- Connects the foreleg and hind leg on one side of a walking toy, so that one rocks the other. One design should serve both sides.
- Each leg has a ⌀1.7 hole, parallel to the hip axes and 4 mm deep from the leg's inner face. Its mouth has a 0.5 mm lead-in at 45 degrees, which clears the end of a bend. The holes are 70.6 mm apart.
- The link runs in the gap between the toy's frame and the legs' inner faces, 4.1 mm wide.
- Legs swing about 10 degrees each way, 2.2 times a second.
- If a child holds the hind leg, the stalled motor pushes or pulls with about 50 N.
- 600,000 a year; it must go on by hand, without loose fasteners.

The cheapest link that needs no fastener is a wire with both ends bent into the holes. It is a flat U of ⌀1.5 wire, 70.6 mm between the hooks, and the same piece turned round fits the other side.

The wire runs in the middle of the gap, 4 mm from the middle of the holes, so 50 N also bends it: 50 × 4 / 0.33 = 600 MPa, and up to 800 when a push bows it against the frame. Soft wire would stay bent, so it is hard-drawn spring steel, oiled against rust. As a strut of that length it buckles at about 100 N, twice the load.

The hooks reach 6 mm from the wire's centre line, through the full depth of the holes. Nothing needs to lock them. The link can only move about 1.3 mm before it touches the frame, and more than 2.5 mm of hook is then still in the leg. Both bends have a 3 mm radius on the centre line, so one tool forms them.

CAD program (build123d, mm):

```python
"""Side link. Spring wire: a held hind leg stalls the motor at 52 N in it. The chassis keeps its hooks in the legs."""

import math
from build123d import *

HIP_Z, FORE_Y, WHEELBASE = 45, -27, 65
HIND_Y = FORE_Y + WHEELBASE


def toward(start, length, angle):
    return start[0] + length * math.cos(math.radians(angle)), start[1] + length * math.sin(math.radians(angle))


GUIDE_DROP = 15
CRANK = (FORE_Y, HIP_Z + GUIDE_DROP)
WIRE_D, WIRE_R, WIRE_X = 1.5, 3, 18.2
LEG_X = 20.2
LEG_HUB = 4
LINK_DROP = 28
LINK_RISE = 14.5
LINK_LONG = round(math.dist((FORE_Y, CRANK[1] - LINK_DROP), (HIND_Y, HIP_Z + LINK_RISE)), 1)
HOOK = LEG_X + LEG_HUB - WIRE_X
LINK_BENDS = [HOOK - WIRE_R, (90, WIRE_R), LINK_LONG - 2 * WIRE_R, (90, WIRE_R), HOOK - WIRE_R]
moves = LINK_BENDS

at, way, edges = (0, 0), 0, []
for move in moves:
    if isinstance(move, tuple):
        angle, radius = move
        square = math.copysign(90, angle)
        centre = toward(at, radius, way + square)
        points = [toward(centre, radius, way - square + angle * k / 2) for k in range(3)]
        edges.append(Edge.make_three_point_arc(*points))
        at, way = points[2], way + angle
    else:
        edges.append(Edge.make_line(at, at := toward(at, move, way)))
with BuildPart() as part:
    with BuildSketch(Plane.YZ):
        Circle(WIRE_D / 2)
    sweep(path=Wire(edges))

result = part.part
```
